A pipette controller has two finger buttons on the front of its grip, "fill" above "drain". One part serves as both. Depths run back from the grip's face along the button's axis, at rest.

- A finger lying across the grip pushes it 5 mm, with up to 10 N.
- Housing: a 14.6 mm hole; two rails 1.2 mm thick, 2.5 mm above the axis, tips 16.2 mm apart.
- Valve stem: 3.05 mm shank, 6 mm long, with its shoulder 9.5 deep. The valve block's front, 14.5 deep, ends the stroke.
- Return spring, 8.5 mm outside and 7.1 inside: stands on the block, 24.3 mm long at rest.
- Switch rollers, 4.8 mm, centred 10.1 mm from the axis: drain's below, 17.6 deep, closing at 4.7 mm of travel; fill's above, 12.7 deep, closing at 1.9. Each closes when lifted 1.3 mm and bears 1.9.
- The other button's axis is 21.5 mm away.
- Wiped with 70% ethanol; 20,000 a year.

One moulding can do both jobs because it has a cam above and a cam below, and only the one facing a switch works. Each lifts its roller with a 60° slope. The upper cam levels off 9.4 mm from the axis. That lifts the roller 1.7 mm, within its limit for the rest of the stroke. The lower rises to 10.8 mm, since its roller is still on the slope at the end.

Notches 1.5 mm wide ride on the rails. They lie off-centre, so the part can't go in upside down and swap the cams.

Polypropylene withstands ethanol, and everything pulls along the axis. A central post holds the stem, guides the spring and meets the block after 5 mm.  The spring sits in a cup with 1.4 mm walls. The front is hollowed to a 15 mm radius for the finger.

The model, in CadQuery:

```python
"""Trigger."""

import math
import cadquery as cq

DRAFT = 0.6
RIB = 1.2
TRIGGER_D = 14.1
TRIGGER_TIP_D = 13.2
TRIGGER_OUT = 13
SCOOP_R = 15
COLLAR_D = 19
COLLAR_Z = -6.5
COLLAR_T = 1.5
POST_Z = -9.5
CUP_Z = 9.8
RAIL_Y, RAIL_UP = 8, 2.5  # the rails lie above the axis, so a trigger goes in one way up only
CAMS, CAM_FOOT, CAM_ANGLE = ((10.8, -11.1), (9.4, -10.2)), 7.8, 60  # radius and z of each crest
SHANK_L = 6


def turned(*profile):
    """A solid about Z through (radius, z) points."""
    return cq.Workplane("XZ").polyline(profile).close().revolve(360, (0, 0, 0), (0, 1, 0))


outer, rim, back = TRIGGER_D / 2, COLLAR_D / 2, COLLAR_Z - COLLAR_T

cams = cq.Workplane("YZ")
for side, (high, crest) in zip((-1, 1), CAMS):  # each trigger uses the cam that faces its switch
    end = crest - (high - CAM_FOOT) / math.tan(math.radians(CAM_ANGLE))
    profile = ((6.6, back), (high + 0.03, back), (high, crest), (CAM_FOOT, end), (6.7, end))
    cams = cams.polyline([(side * y, z) for y, z in profile]).close()
cams = cams.extrude(2, both=True).intersect(
    cq.Workplane("XY", origin=(0, 0, back))
    .workplane(invert=True)
    .rect(3.6, 2 * COLLAR_D)
    .extrude(10, taper=DRAFT)
)

scoop = (
    cq.Workplane("XY")
    .cylinder(20, SCOOP_R)
    .rotate((0, 0, 0), (0, 1, 0), 90)
    .translate((0, 0, TRIGGER_OUT + math.sqrt(SCOOP_R**2 - (TRIGGER_TIP_D / 2) ** 2)))
)
collar = cq.Workplane("XY", origin=(0, 0, back)).circle(rim).extrude(COLLAR_T)
cup = turned((0, back), (outer - 1.4, back), (outer - 1.8, CUP_Z), (0, CUP_Z))
post = turned((1.5, POST_Z), (3.2, POST_Z), (3.4, CUP_Z), (1.3, CUP_Z), (1.5, POST_Z + SHANK_L))
rails = (
    cq.Workplane("XY", origin=(0, RAIL_UP, COLLAR_Z))
    .pushPoints([(-RAIL_Y - 1, 0), (RAIL_Y + 1, 0)])
    .box(2, RIB + 0.3, 2 * COLLAR_T)
)

body = cq.Solid.makeCone(
    outer, TRIGGER_TIP_D / 2, TRIGGER_OUT + 0.5 - COLLAR_Z, cq.Vector(0, 0, COLLAR_Z)
)
trigger = (
    cq.Workplane(obj=body)
    .cut(scoop)
    .faces(">Z")
    .edges()
    .fillet(0.4)
    .union(collar)
    .union(cams)
    .cut(cup)
    .union(post)
    .cut(rails)
)

result = trigger
```
